A service hatch in the tail of a charging robot must keep dripping water off the electrics behind it. Design the seal between lid and frame. It lies in a recess of 140 × 264 mm with 24 mm corner radii, on a flat ledge that reaches inward to an opening of 108 × 232 mm. Two round bosses of 9 mm stand on the ledge, on the long centre line 123.5 mm either side of the middle; the lid comes down on them and stops 2.85 mm above the ledge. Two M4 screws in the bosses are all that presses it shut. The lid is of PA12, a 4 mm skin with a flat rim 15 mm wide, which is about 10 mm deep along the long sides. The hatch is opened now and then for service. 50 a year.

With small screws and a plastic lid, the seal has to be soft. I use soft closed-cell EPDM foam sheet, 4 mm thick; open cells would soak up the water and pass it on. The bosses stop the lid at 2.85 mm, so beside them the foam is squeezed by 29 % however hard the screws are turned, and it is not crushed flat.

The two end screws alone would not hold the seal shut midway between them. Soft foam of this kind pushes back with up to 0.04 MPa, which is 1.2 N/mm on the two long rims together. Over the 247 mm between the screws, with 1700 MPa for PA12 and about 10,000 mm⁴ for the lid's section, that would bow the lid by 3.4 mm, and the foam is squeezed by only 1.15 mm. So the lid would lift until the foam is nearly slack at the middle of the long sides, and water could pass. Two more screws there would still let the corners lift by about 0.6 mm, as the end screws hold the short rims only in their middle. So I ask the designers of the frame and the lid for four more M4 screws on the long sides, 61.5 mm from both centre lines: in the frame, bosses like the two at the ends, and in the lid, the holes for the screws. The seal has holes for all six bosses. They stand about 123 mm apart all along the rim. Half the span bows a sixteenth as far, about 0.2 mm, and leaves the foam squeezed by over 20 %; at the corners, which lift by about 0.3 mm, it is still about 20 %.

The ring covers nearly the whole ledge. Outside it is 0.3 mm smaller all round than the recess, so it drops in without buckling; inside it follows the opening. That makes it nearly 16 mm wide. The six bosses pass through holes of 9.2 mm, with about 3 mm of foam left on both sides, so the seal runs on unbroken past the screws.

It is laser cut in one piece, without a die and without joints at the corners, and glued to the ledge so that it stays put when the lid comes off.

The part in CadQuery (millimetres):

```python
"""Hatch seal."""

import cadquery as cq

HATCH_SIZE = (140, 264)
HATCH_R = 24
HATCH_GAP = 1
HATCH_LEDGE = 16
HATCH_BOSS_D = 9
GASKET_T = 4


def hatch_outline(grown):
    width, length = (size + 2 * grown for size in HATCH_SIZE)
    return cq.Sketch().rect(width, length).vertices().fillet(HATCH_R + grown).reset()


HATCH_SCREWS = [(0, side * (HATCH_SIZE[1] - HATCH_LEDGE - HATCH_GAP) / 2) for side in (-1, 1)]
SIDE_SCREW = (HATCH_SIZE[0] - HATCH_LEDGE - HATCH_GAP) / 2  # four more on the long sides, so far from both centre lines
HATCH_SCREWS += [(x, y) for x in (-SIDE_SCREW, SIDE_SCREW) for y in (-SIDE_SCREW, SIDE_SCREW)]

opening = cq.Workplane("XY").placeSketch(hatch_outline(-HATCH_LEDGE)).extrude(GASKET_T)

seal = (
    cq.Workplane("XY")
    .placeSketch(hatch_outline(-0.3))
    .extrude(GASKET_T)
    .cut(opening)
    .faces(">Z")
    .workplane(origin=(0, 0, GASKET_T))
    .pushPoints(HATCH_SCREWS)
    .hole(HATCH_BOSS_D + 2 * 0.1)
)

result = seal
```
